A placement machine's rear left corner needs a cover over its cables and gantry. Beside it is a clear hood with a rounded back, and the two should read as one surface.

Measured from the machine's middle at floor level (x right, y rearwards, z up):

- The hood's outside has a radius of 360 about y = 290, z = 1,049, and its edge is at x = -352. An end plate closes the left side at x = -748.
- The roof ends at y = 232, z = 1,409. The base top, at z = 716, takes the foot.
- A trim plate covers the rear face from x = -455 rightwards, up to z = 838.
- A rolled stay behind the curve, on x = -690, supports it at 31 and 63 degrees above horizontal.
- A 22 mm emergency stop button must be in reach of someone standing behind the machine.
- 300 a year.

The hood fixes the curve, so the skin is rolled to the same 360 mm outside radius and runs on straight to the roof and down to the base. Its right edge stops at x = -355, a 3 mm gap to the hood.

I use 2 mm DC01, laser-cut flat with all its holes, then rolled and bent. A press tool for one cover at 300 a year would never pay. The foot is a 35 mm flange with two holes for M5 screws. Two more M5 holes on the curve meet the stay, which holds the upper part in place. The stay is only 58 mm from the end plate, so the 335 mm from there to the free edge at the hood can still drum and flex. A 2 mm self-adhesive damping pad inside that stretch quietens it, but doesn't stiffen it. To keep the edge in line with the hood, a second stay like the first must be added at x = -375, fixed under the roof in the same way, with two more M5 holes in the curve. Those holes aren't in the program yet. The stop button's 22.3 mm hole is at z = 980, about elbow height, and at x = -690, well away from the hood. The lower right corner is cut away to leave 2 mm round the trim.

The part in build123d (millimetres):

```python
"""Rear left cover."""

from math import acos, sin, tan
from build123d import *

CLEAR = {3: 3.4, 4: 4.5, 5: 5.5, 6: 6.6, 8: 9, 10: 11, 12: 13.5}  # ISO 273


def grid(us, vs):
    return [(u, v) for u in us for v in vs]


def both(v, about=0):
    return (about - v, about + v)


def middle(span):
    return (span[0] + span[1]) / 2


HALF_WIDTH, HALF_DEPTH, TOP = 750, 650, 1409
SHEET, BEND = 2, 2
GROUND = 0.4  # what grinding takes off a seat of the welded base and bridge
BASE_Z = (696 + GROUND, 716)
BASE_TOP = BASE_Z[1]
BAY_X = 75
TRIM_HALF = 530
TRIM_Z = (718, 838)
SEAM = 2
CONSOLE_X = -355
REAR_STOP = (-690, 980)
COVER_FLANGE_Y, ROOF_Y = 615, 232
COVER_SCREWS = {"left": grid((-720, -490), [-630]), "right": grid((632, 722), [-630])}
HOOD_R = 360
ARC = (-HALF_DEPTH + HOOD_R, TOP - HOOD_R)  # centre of the hood's and the covers' curve
STAY_X = 690
STAY_ANGLES = (31, 63)
CUT = Mode.SUBTRACT
LOOK = {"+Z": Rot(0, 0, 0), "-Z": Rot(180, 0, 0), "+X": Rot(0, 90, 0), "-X": Rot(0, -90, 0), "+Y": Rot(-90, 0, 0), "-Y": Rot(90, 0, 0)}


def point(axis, at, uv):
    return {"X": (at, uv[0], uv[1]), "Y": (uv[0], at, uv[1]), "Z": (uv[0], uv[1], at)}[axis]


def spots(way, at, points, frames=(Location(),)):
    """Places on the face at `at` that looks along `way`, once in each frame."""
    return [f * Pos(*point(way[1], at, p)) * LOOK[way] for f in frames for p in points]


def outline(corners):
    """A sketch through corners (u, v), or (u, v, radius) where one is rounded."""
    ends = []
    for before, corner, after in zip(corners[-1:] + corners[:-1], corners, corners[1:] + corners[:1]):
        at = Vector(*corner[:2])
        if len(corner) == 2:
            ends.append([at])
            continue
        back, on = (Vector(*before[:2]) - at).normalized(), (Vector(*after[:2]) - at).normalized()
        half, r = acos(back.dot(on)) / 2, corner[2]
        ends.append([at + back * (r / tan(half)), at + (back + on).normalized() * (r / sin(half) - r), at + on * (r / tan(half))])
    return chain(ends)


def chain(ends):
    """A sketch of points and three-point arcs, joined by lines."""
    edges = []
    for this, following in zip(ends, ends[1:] + ends[:1]):
        if len(this) == 3:
            edges.append(Edge.make_three_point_arc(*this))
        if (Vector(this[-1]) - Vector(following[0])).length > 1e-6:
            edges.append(Edge.make_line(this[-1], following[0]))
    return Sketch([Face(Wire(edges))])


def prism(axis, span, *sections, mode=Mode.ADD):
    """Extrudes outlines or sketches along an axis, over a span."""
    base = {"X": Plane.YZ.offset(span[0]), "Y": Plane.XZ.offset(-span[0]), "Z": Plane.XY.offset(span[0])}[axis]
    faces = [base * f for s in sections for f in (outline(s) if isinstance(s, list) else s).faces()]
    extrude(faces, amount=span[1] - span[0], dir=point(axis, 1, (0, 0)), mode=mode)


def block(xs, ys, zs, mode=Mode.ADD):
    with Locations((middle(xs), middle(ys), middle(zs))):
        Box(abs(xs[1] - xs[0]), abs(ys[1] - ys[0]), abs(zs[1] - zs[0]), mode=mode)


def rounds(axis, span, points, d, mode=Mode.ADD):
    with Locations(*spots("+" + axis, middle(span), points)):
        Cylinder(d / 2, abs(span[1] - span[0]), mode=mode)


def bore(axis, span, points, d):
    rounds(axis, span, points, d, CUT)


def fold(axis, span, path, t=SHEET, r=BEND):
    """Bent sheet: one face follows the path, and the metal lies to its left. A corner may give its own inner radius."""
    ways = [(Vector(*b[:2]) - Vector(*a[:2])).normalized() for a, b in zip(path, path[1:])]
    face, back = [], []
    for k, corner in enumerate(path):
        before, after = ways[max(k - 1, 0)], ways[min(k, len(ways) - 1)]
        shift = Vector(-before.Y - after.Y, before.X + after.X) * (t / (1 + before.dot(after)))
        inner, left = corner[2] if len(corner) > 2 else r, before.cross(after).Z > 0
        bent = 0 < k < len(ways)
        face.append((*corner[:2], *[inner + t * left] * bent))
        back.append((corner[0] + shift.X, corner[1] + shift.Y, *[inner + t * (not left)] * bent))
    prism(axis, span, face + back[::-1])


def on_arc(x, angle, r=HOOD_R):
    """A place on the covers' curve, looking outward; the angle rises from the front."""
    return Pos(x, *ARC) * Rot(90 - angle, 0, 0) * Pos(0, 0, r)


FRONT = (-HALF_DEPTH, SHEET - HALF_DEPTH)
CHEEK_X = (HALF_WIDTH - SHEET, HALF_WIDTH)
COVER_END = -ROOF_Y - SEAM
TRIM_EDGE = both(TRIM_HALF + SEAM, BAY_X)


def cut_for_trim():
    block(TRIM_EDGE, (-HALF_DEPTH, 0), (BASE_TOP, TRIM_Z[1] + SEAM), CUT)


def curved_skin(xs, side):
    fold("X", xs, [(COVER_END, TOP), (-HALF_DEPTH, TOP, HOOD_R - SHEET), (-HALF_DEPTH, BASE_TOP), (-COVER_FLANGE_Y, BASE_TOP)])
    cut_for_trim()
    bore("Z", (BASE_TOP, BASE_TOP + SHEET), COVER_SCREWS[side], CLEAR[5])
    with Locations(*[on_arc(STAY_X if side == "right" else -STAY_X, a) for a in STAY_ANGLES]):
        Cylinder(CLEAR[5] / 2, 3 * SHEET, mode=CUT)


with BuildPart() as skin:
    curved_skin((-CHEEK_X[0], CONSOLE_X), "left")
    bore("Y", FRONT, [REAR_STOP], 22.3)
    mirror(about=Plane.XZ, mode=Mode.REPLACE)

result = skin.part
```
